Under a toy drone, a bay 54.7 x 18 mm holds an 8 g lithium cell that warms in use. It needs a lid that opens only with a screwdriver and keeps its screw. Heights are upward from the belly's outer face, lengths from the bay's tail end. Beyond the tail end lies a ledge 0.8 thick and 1.5 deep, with free space above it. Stops 7 mm and more from the centre line sit 1.05 high at the tail and 2.05 high at 51 to 52 mm. At 46 mm, on the centre line, a boss ends 1.0 high and takes a 1.7 x 6 tapping screw, which has a plain waist, 1.2 across and 2 long, under its head. The cell's underside is 2.4 high, and the floor lies 3.1 below the belly. Falls of 1 m must not free the cell. Volume: 200,000 a year.

With one screw allowed near one end, the other end has to hook. A tongue 7 wide reaches 1.6 beyond the lid and lies over the ledge, so the lid goes in tilted and swings shut.

The screw's hole is 1.4 mm. The 1.7 thread cuts its way through once; after that the 1.2 waist turns freely in the hole and the thread can't fall back out.

The plate is injection moulded ABS, 1 mm thick and 54.3 x 17.6. So long a plate would bow, so each long edge has a 1 mm rib inside and a 1 mm skid outside. The inner ribs also meet the higher stops, which keep the lid from being pushed in. Ten slots, 7.4 x 1.6, let out the cell's heat. A ring 6.2 across and 1.5 high gives a fingernail its hold and still clears the floor by 1.6. Whether the tongue and screw hold the cell in a fall is to be tested.

The model, in CadQuery:

```python
"""Battery door. Hooks its tongue over the ledge at the tail and swings shut; a captive screw holds it.

Drawn in its place in the drone: z = 0 is the floor and the belly's outer face is at z = 3.1;
the bay's tail end is at x = 23.7, and the screw lies from there toward -x.
"""

import cadquery as cq

DRAFT = 0.6
SHUT_OFF = 4  # where steel shuts on steel
PP_WALL = 0.8
PLAY = 0.15  # between moulded pieces
BELLY_Z = 3.1
TONGUE_HALF = 4
CELL_W = 17
BAY_HALF, BAY_X0, BAY_X1 = CELL_W / 2 + 0.5, -31, 23.7
DOOR_T, DOOR_RIB, DOOR_TONGUE_L = 1, 1, 1.6
DOOR_TOP = BELLY_Z + DOOR_T
DOOR_SCREW_X = -22.3
DOOR_HOLE = 1.4
DOOR_GRIP_X, DOOR_GRIP_D, DOOR_GRIP_H = -27.5, 6.2, 1.5  # a ring between the screw and the lid's free end, for the fingernail


def drafted(x0, x1, y0, y1, z0, z1, angle=DRAFT):
    """A block that has this outline at z0 and narrows toward z1, above or below."""
    block = (
        cq.Workplane("XY", origin=((x0 + x1) / 2, (y0 + y1) / 2, z0))
        .rect(x1 - x0, abs(y1 - y0))
        .extrude(abs(z1 - z0), taper=angle)
    )
    return block.mirror("XY", (0, 0, z0)) if z1 < z0 else block


start, end, ledge, half = BAY_X0 + 0.25, BAY_X1 - PLAY, BELLY_Z + PP_WALL + 0.05, BAY_HALF - 0.2
door = drafted(start, end, -half, half, DOOR_TOP, BELLY_Z, 2)

tip = end + DOOR_TONGUE_L
tongue = (
    cq.Workplane("XZ")
    .polyline([
        (end - 1.6, DOOR_TOP - 0.2),
        (end - 0.1, DOOR_TOP - 0.2),
        (end - 0.1, ledge),
        (tip - 0.4, ledge),
        (tip, ledge + 0.3),
        (tip, ledge + DOOR_T),
        (end - 1.4, ledge + DOOR_T),
    ])
    .close()
    .extrude(TONGUE_HALF - 0.5, both=True)
)
door = door.union(tongue)

for side in (1, -1):  # a rib inside and a skid outside stiffen each edge
    for z0, z1, x0 in (
        (DOOR_TOP, DOOR_TOP + DOOR_RIB, start + 1.5),
        (BELLY_Z, BELLY_Z - DOOR_RIB, DOOR_SCREW_X - 2),
    ):
        door = door.union(drafted(x0, end - 5, side * (half - 0.15 - DOOR_T), side * (half - 0.1), z0, z1))

r, tip = DOOR_GRIP_D / 2, BELLY_Z - DOOR_GRIP_H
grip = (
    cq.Workplane("XZ", origin=(DOOR_GRIP_X, 0, 0))
    .polyline([(r - DOOR_T - 0.1, BELLY_Z), (r, BELLY_Z), (r - 0.05, tip), (r - DOOR_T - 0.05, tip)])
    .close()
    .revolve(360, (0, 0, 0), (0, 1, 0))
)
door = door.union(grip)

vent = drafted(-3.7, 3.7, -0.8, 0.8, BELLY_Z - 0.1, DOOR_TOP + 0.1, SHUT_OFF)
for x in (-15, 15):  # vents
    for row in range(-2, 3):
        door = door.cut(vent.translate((x, 2.8 * row, 0)))

screw_hole = cq.Workplane("XY", origin=(DOOR_SCREW_X, 0, BELLY_Z)).circle(DOOR_HOLE / 2).extrude(DOOR_T)
door = door.cut(screw_hole)

result = door
```
